This part closes and breaks one pole of a motor contactor, carrying 250 A continuously and 2,500 A at 380 V on making and breaking, in dusty air. It rides on a sprung carrier that rocks on an edge; measured from that edge, a copper link lies on the part's back face at a height of 28 mm, an M8 bolt 53 mm along reaches 8 mm past the link, and a fork 20.8 mm wide supports the front face at a height of 20 mm when open. The part meets a flat fixed contact about 78 mm along, inclined 3.6° to it, and rolls back until the angle is 2.2° and the force 46 N, while the arc is driven toward the free end; 3,000 are needed a year, and a worn one must change from the front with an ordinary spanner.

The closed contact should not rest where the arc has burnt, so the front face has to roll on the flat one. I bend the part from 20 × 8 mm copper bar and plate it with 8 µm of silver. The section runs at 250 / 160 = 1.6 A/mm². Its 8 mm fills the height between fork and link, and gives the M8 thread one diameter of length. The thread is in the bar itself, so no nut has to be held behind it and each new contact brings a fresh thread.

From 68 mm along, the front face curves through 6° at a radius of 168 mm, which covers both working angles. The 1.4° of roll moves the line of contact 168 × 0.0244 = 4.1 mm. Beyond the curve the bar turns a further 30° away from the fixed contact and ends in 16 mm of straight runner, which leads the arc off the working face.

CAD program (FreeCAD, mm):

```python
"""Moving contact."""

import FreeCAD as App
import Part
from FreeCAD import Vector
from math import cos, radians, sin

CONTACT_W, CONTACT_T, CONTACT_Z, CONTACT_FROM, CONTACT_BOLT = 20, 8, 20, 18, 53
CROWN_X, CROWN_R, CROWN_ANGLE = 68, 160, 6  # the line of contact rolls 4.1 back from where the arc burns
RUNNER_R, RUNNER_ANGLE, RUNNER_L = 10, 30, 16
LINK_Z = CONTACT_Z + CONTACT_T


def toward(p, angle, length):
    return p + Vector(length * cos(radians(angle)), 0, length * sin(radians(angle)))


def rim(t):
    """One long side of the strip's section, t below its upper face: its edges, its start and its end."""
    start = Vector(CONTACT_FROM, -CONTACT_W / 2, LINK_Z - t)
    a = toward(crown, -90, CROWN_R + t)
    b = toward(crown, CROWN_ANGLE - 90, CROWN_R + t)
    c = toward(runner, end_angle - 90, RUNNER_R + t)
    end = toward(c, end_angle, RUNNER_L)
    edges = [
        Part.LineSegment(start, a).toShape(),
        Part.Arc(a, toward(crown, CROWN_ANGLE / 2 - 90, CROWN_R + t), b).toShape(),
        Part.Arc(b, toward(runner, CROWN_ANGLE + RUNNER_ANGLE / 2 - 90, RUNNER_R + t), c).toShape(),
        Part.LineSegment(c, end).toShape(),
    ]
    return edges, start, end


# centres of the two bends
crown = Vector(CROWN_X, -CONTACT_W / 2, LINK_Z + CROWN_R)
runner = toward(crown, CROWN_ANGLE - 90, CROWN_R - RUNNER_R)  # the end turns up as an arc runner
end_angle = CROWN_ANGLE + RUNNER_ANGLE

lower, lower_start, lower_end = rim(CONTACT_T)
upper, upper_start, upper_end = rim(0)
tip = Part.LineSegment(lower_end, upper_end).toShape()
back = Part.LineSegment(upper_start, lower_start).toShape()
section = Part.Face(Part.Wire(lower + [tip] + upper[::-1] + [back]))
contact = section.extrude(Vector(0, CONTACT_W, 0))

hole = Part.makeCylinder(8 / 2, CONTACT_T + 2, Vector(CONTACT_BOLT, 0, CONTACT_Z - 1))

result = contact.cut(hole)
Part.show(result)
```
